A small vacuum pump and a valve stand on a floor plate beside a teaching robot. Design the cover that closes over them and holds them down. Datum: the middle of the plate's underside; the front is at −y.

- Floor plate: 50 × 70 mm, corner radius 8, 2 mm thick. A rim 1.5 mm high stands on it, 2.2 mm inside its edge, and locates the cover.
- Pump: Ø24, y from −8 to 30, axis at x = −10, z = 16, with a flat on top at z = 26.
- Valve: 10 × 20 × 13 mm, centred at (12.5, 2, 16). Its barb for the air tube points right and ends at x = 22.
- Driver board, at the plug: 42 × 15 × 1.6 mm, corner radius 5, centred at x = 0, y = −25.2, with its underside at z = 7.
- Floor posts at (12, 24) and (2, −13) end at z = 26. Tapping screws 2.2 mm come up through them and stand out 6 mm.
- Plug in the front: needs 10.6 × 5.6 mm, centred at x = −5, z = 11.1.
- Air tube Ø5 leaves on the right at y = 2, z = 16.
- The pumped air must escape.
- Room 60 × 80 × 45 mm; 2,000 a year.

The cover drops over parts that already stand in place, so it is a plain tub, open below: ABS, 2 mm walls, 1° of draft, moulded.

The screws set its height. They end at z = 32, and with the roof above them the top comes to 35 mm. Two bosses hang from the roof to meet the floor's posts at z = 26. Their 1.7 mm holes let the screws form their own thread.

Pump and valve need no screws from this side. A self-adhesive foam pad, 2 mm thick, goes on the pump's flat and another on the valve. Two ribs reach down to z = 27 over the pump and one to z = 23.5 over the valve, 1 mm above each, so closing the cover presses the foam to 1 mm and keeps both in their places. Ribs that end right on the pump and the valve, at z = 26 and z = 22.5, only just touch: a few tenths of a millimetre of tolerance leave the pump loose, and it rattles. With the pads, the same tolerance only changes how far the foam is pressed.

The side openings can't be formed by a straight pull. I put the plug's window and a 2 mm air outlet in the same front face, so that one slide makes both. A second slide makes the 6 mm hole for the tube, which leaves 0.5 mm all round it. The tube is pushed through it onto the valve's barb once the cover is closed. The top edge is rounded to 3 mm.

The part in build123d (millimetres):

```python
"""Pump box."""

import math
from build123d import *

WALL = 2
DRAFT = 1
RIB_DRAFT = 0.5
TUBE_D = 5
FLOOR = 2
PCB = 1.6
PUMP_BOX = (50, 70, 35)
PUMP_BOX_R = 8
PUMP_BOX_EDGE = 3
PUMP_FLAT = 10
PUMP_LONG = 38
PUMP_AT = (-10, -8, 16)
VALVE, VALVE_AT = (10, 20, 13), (12.5, 2, 16)
PUMP_PAD = 1  # the ribs press the 2 mm foam on pump and valve to this
PUMP_POSTS, PUMP_POST_TOP = [(12, 24), (2, -13)], 26
DRIVER_AT = (0, -25.2, 7)
PUMP_PLUG, PUMP_PLUG_X = (10.6, 5.6), -5
PUMP_OUTLET, PUMP_OUTLET_AT = 2, (-7, 21)  # lets the pumped air out, over the plug


def slope(degrees):
    return math.tan(math.radians(degrees))


def block(x0, x1, y0, y1, z0, z1):
    return Solid.make_box(x1 - x0, y1 - y0, z1 - z0, Plane((x0, y0, z0)))


def fin(x0, x1, y0, y1, z0, z1, draft=RIB_DRAFT, true_at=None, y_draft=None):
    """A rib that is thickest at its root z1, and has the given sizes at true_at (its tip z0, if left out)."""
    levels = []
    for z in (z0, z1):
        run = 2 * (z - (z0 if true_at is None else true_at)) * math.copysign(1, z1 - z0)
        levels.append(Wire.make_rect(x1 - x0 + run * slope(draft), y1 - y0 + run * slope(y_draft or draft), Plane(((x0 + x1) / 2, (y0 + y1) / 2, z))))
    return Solid.make_loft(levels, ruled=True)


def peg(x, y, d, z0, z1, draft=RIB_DRAFT):
    """A round boss or core pin: d across at z0, and wider toward z1."""
    place = Plane((x, y, z0), z_dir=(0, 0, z1 - z0))
    if not draft:
        return Solid.make_cylinder(d / 2, abs(z1 - z0), place)
    return Solid.make_cone(d / 2, d / 2 + slope(draft) * abs(z1 - z0), abs(z1 - z0), place)


def rod(start, end, r, end_r=None):
    """A level cylinder or cone from point to point."""
    start, end = Vector(start), Vector(end)
    place = Plane(start, x_dir=(0, 0, -1), z_dir=end - start)
    if end_r in (None, r):
        return Solid.make_cylinder(r, (end - start).length, place)
    return Solid.make_cone(r, end_r, (end - start).length, place)


def pump_box_body(inset):
    wide, long, high = PUMP_BOX
    with BuildPart() as body:
        with BuildSketch(Plane.XY.offset(FLOOR)):
            RectangleRounded(wide - 2 * inset, long - 2 * inset, PUMP_BOX_R - inset)
        extrude(amount=high - FLOOR - inset, taper=DRAFT)
        fillet(body.faces().sort_by(Axis.Z)[-1].edges(), PUMP_BOX_EDGE - inset)
    return body.part


PUMP_CRADLES = [PUMP_AT[1] + 6, PUMP_AT[1] + PUMP_LONG - 8]
PUMP_PLUG_Z = DRIVER_AT[2] + PCB + PUMP_PLUG[1] / 2 - 0.3


def pump_box_windows():
    """For the lead's plug and the air outlet in the front, and for the tube in the right side."""
    wide, long, _ = PUMP_BOX
    (x, z), inside = PUMP_OUTLET_AT, WALL + 0.5 - long / 2
    left, right, low = PUMP_PLUG_X - PUMP_PLUG[0] / 2, PUMP_PLUG_X + PUMP_PLUG[0] / 2, PUMP_PLUG_Z - PUMP_PLUG[1] / 2
    front = block(left, right, -long, inside, low, low + PUMP_PLUG[1]) + rod((x, -long, z), (x, inside, z), PUMP_OUTLET / 2) + block(left, right, -long, -long / 2 - 3, low, z + PUMP_OUTLET)
    return front, rod((wide / 2 - WALL - 0.5, *VALVE_AT[1:]), (2 * wide, *VALVE_AT[1:]), TUBE_D / 2 + 0.5)


roof = PUMP_BOX[2] - WALL
(pump_x, _, pump_z), (valve_x, valve_y, valve_z) = PUMP_AT, VALVE_AT
with BuildPart() as box:
    add(pump_box_body(0))
    add(pump_box_body(WALL), mode=Mode.SUBTRACT)
    add([fin(pump_x - 6, pump_x + 6, y - 0.6, y + 0.6, pump_z + PUMP_FLAT + PUMP_PAD, roof) for y in PUMP_CRADLES])  # hold pump and valve down
    add(fin(valve_x - 0.6, valve_x + 0.6, valve_y - 8, valve_y + 8, valve_z + VALVE[2] / 2 + PUMP_PAD, roof))
    add([peg(x, y, 4.8, PUMP_POST_TOP, roof) for x, y in PUMP_POSTS])
    add([peg(x, y, 1.7, roof - 0.4, PUMP_POST_TOP - 1) for x, y in PUMP_POSTS], mode=Mode.SUBTRACT)
    add(pump_box_windows(), mode=Mode.SUBTRACT)

result = box.part
```
